- Job: a distance ring on the tie pin of a toy kart's steering arm. It keeps the end of the tie bar from being pressed down onto the arm.
- Datum: the pin's vertical axis and the arm's top face. The tie bar's underside is 3.35 mm up.
- The pin is 4.7 mm thick. The ring has to pass its snap bead, 5.4 mm across, by hand.
- The tie bar's eye has 16 radial notches in its underside, from radius 2.8 to 4.4. They are 0.95 mm wide at the mouth and 0.7 deep, with 75-degree flanks. Inside that radius the eye is flat.
- At full lock a fixed wall stands 3.8 mm from the pin's axis.
- Load: finger pressure on the tie bar during building. The ring turns with the bar.
- Quantity: 400,000 a year.

The bead decides the bore: 5.5 mm lets it through with 0.1 to spare. On the 4.7 mm pin the ring is then loose by 0.8 mm, so something else must centre it. I give its upper face 16 teeth that enter the eye's notches. Inside radius 2.9 the face is sunk by the teeth's height, 0.7 mm, so that it meets the flat part of the eye just as the teeth are home.

The ring is 3.9 mm long. With 0.7 mm of that in the notches it fills 3.2 of the 3.35 mm gap, and 0.15 is left for the arm to turn freely.

Outside it is 7.6 mm, all that the wall allows at full lock. That leaves 1.05 mm of wall, so the groove round it is only 0.25 mm deep.

ABS, injection moulded and parted lengthwise, with one slide for both teeth and bore.

The part in FreeCAD (millimetres):

```python
"""Collar, drawn upside down: z = 0 is at the tips of the teeth, which point up in use, and +z runs down to the arm."""

import math
import FreeCAD as App
import Part
from FreeCAD import Vector

PITCH, GAP = 8, 0.2
UNIT = PITCH - GAP
PLAY = 0.1
HALF_BUSH = UNIT / 2
CROWN_TEETH, CROWN_H, CROWN_R, NOTCH = 16, 0.7, 2.8, 0.95  # face teeth; the notches between them begin at CROWN_R
ARM_W = 7.6
COLLAR_BORE, COLLAR_GROOVE = 5.5, 0.25


def spool(diameter, depth, bore):
    """A grooved ring with face teeth at z = 0; it is sunk inside the teeth, so that they enter those of an eye."""
    r, groove, sunk = diameter / 2, HALF_BUSH - 1.5, CROWN_R + PLAY
    profile = [
        (bore / 2, CROWN_H), (sunk, CROWN_H), (sunk, 0), (r, 0),
        (r, groove - 0.8), (r - depth, groove), (r, groove + 0.8),
        (r, HALF_BUSH), (bore / 2, HALF_BUSH), (bore / 2, CROWN_H),
    ]
    wire = Part.makePolygon([Vector(x, 0, z) for x, z in profile])
    ring = Part.Face(wire).revolve(Vector(0, 0, 0), Vector(0, 0, 1), 360)

    # The notches between the face teeth
    top = NOTCH / 2 - CROWN_H / math.tan(math.radians(75))
    section = [(-NOTCH / 2, 0), (NOTCH / 2, 0), (top, CROWN_H), (-top, CROWN_H), (-NOTCH / 2, 0)]
    wire = Part.makePolygon([Vector(CROWN_R, y, z) for y, z in section])
    notch = Part.Face(wire).extrude(Vector(1.6, 0, 0))
    notches = [
        notch.rotated(Vector(0, 0, 0), Vector(0, 0, 1), i * 360 / CROWN_TEETH)
        for i in range(CROWN_TEETH)
    ]
    return ring.cut(notches).removeSplitter()


result = spool(ARM_W, COLLAR_GROOVE, COLLAR_BORE)
Part.show(result)
```
